A robot hand has two parallel palm plates with the finger knuckles between them, and this is the lower one. Measure from the midpoint between the two 8 mm knuckle pins, which stand 40 mm apart and turn in flanged bushes of 10 mm outside. Side plates close the palm 40 mm to each side, from 52 to 22 mm behind the pins. Each is held to this plate by two M4 screws, which enter its edge 44 and 30 mm behind the pins and 3 mm from its inner face. On the inner face stand a suction cup's post, with M3 threads 5 mm before and behind the pins' line, and a vacuum pump, with M3 threads 36 mm behind it and 14 to each side. The outer face must stay free of anything that could catch on goods. A load of 111 N may hang on the fingers along the pins, 103 mm ahead of them. Make 120 a year.

The forces are small. 111 N at 103 mm is 11.4 N m, which the two palm plates share as a couple on the bushes. What sets the thickness is the side plates: they are screwed into this plate's edges with M4, two a side, and 8 mm leaves metal round those threads. Milled 6061 gives reamed holes for the bushes and threaded edges.

The outline is 62 mm long, from 52 behind the pins to 10 ahead. It is 80 mm wide where the side plates lie against it and narrows to 60 at the pins. The bush holes are 10 mm and go straight through. The four M3 screws for post and pump come from outside, with their heads sunk 3.5 mm, so that the outer face stays smooth; 4.5 mm remains under each head.

The model, in CadQuery:

```python
"""Palm bottom. x points ahead and z toward the upper plate; the midpoint between the pins lies at x = 112, y = 0, and the inner face at z = -38."""

import math
import cadquery as cq

PITCH = {3: 0.5, 4: 0.7}
CLEARANCE = {3: 3.4}
COUNTERBORE = {3: 6.5}

PITCH_Y = 40
HAND_HALF = 46
PALM_T = 8
PALM_REAR = 60
PALM_FRONT = 90
PALM_IN = HAND_HALF - PALM_T
KNUCKLE_X = 112
KNUCKLE_Y = 20
KNUCKLE_PIN = 8
PALM_SCREWS = [(x, -PALM_IN - 3) for x in (68, 82)]  # M4x12, grip 4.5
POST_SCREWS = [(x, 0) for x in (107, 117)]  # M3x8
PUMP_SCREWS = [(76, y) for y in (-14, 14)]  # M3x8


def tapped(m, depth):
    """Thread and pilot of the palm screws, inward from both sides."""
    side = cq.Workplane("XZ", origin=(0, PITCH_Y, 0)).pushPoints(PALM_SCREWS)
    thread = side.circle(m / 2).extrude(depth)
    pilot = side.circle(round(m - PITCH[m] + 0.01, 1) / 2).extrude(depth + 2.5 * PITCH[m], combine=False)
    holes = thread.union(pilot)
    return holes.union(holes.mirror("XZ"))


def palm_plate(low):
    half = [(PALM_REAR, PITCH_Y), (PALM_FRONT, PITCH_Y), (104, 30), (KNUCKLE_X + 10, 30)]
    plate = (
        cq.Workplane("XY", origin=(0, 0, low))
        .polyline(half + [(x, -y) for x, y in reversed(half)])
        .close()
        .extrude(PALM_T)
    )
    plate = plate.edges("|Z").filter(lambda e: e.Center().x > 100).fillet(10)
    plate = plate.edges("|Z").filter(lambda e: abs(e.Center().x - PALM_FRONT) < 1).fillet(4)
    pins = (
        cq.Workplane("XY", origin=(0, 0, low))
        .pushPoints([(KNUCKLE_X, y) for y in (-KNUCKLE_Y, KNUCKLE_Y)])
        .circle((KNUCKLE_PIN + 2) / 2)
        .extrude(PALM_T)
    )
    return plate.cut(pins).cut(tapped(4, math.ceil(12 - 4.5 + max(1.5 * PITCH[4], 1))))


result = (
    palm_plate(-HAND_HALF)
    .faces("<Z")
    .workplane(origin=(0, 0, -HAND_HALF))
    .pushPoints(POST_SCREWS + PUMP_SCREWS)
    .cboreHole(CLEARANCE[3], COUNTERBORE[3], 3.5)
)
```
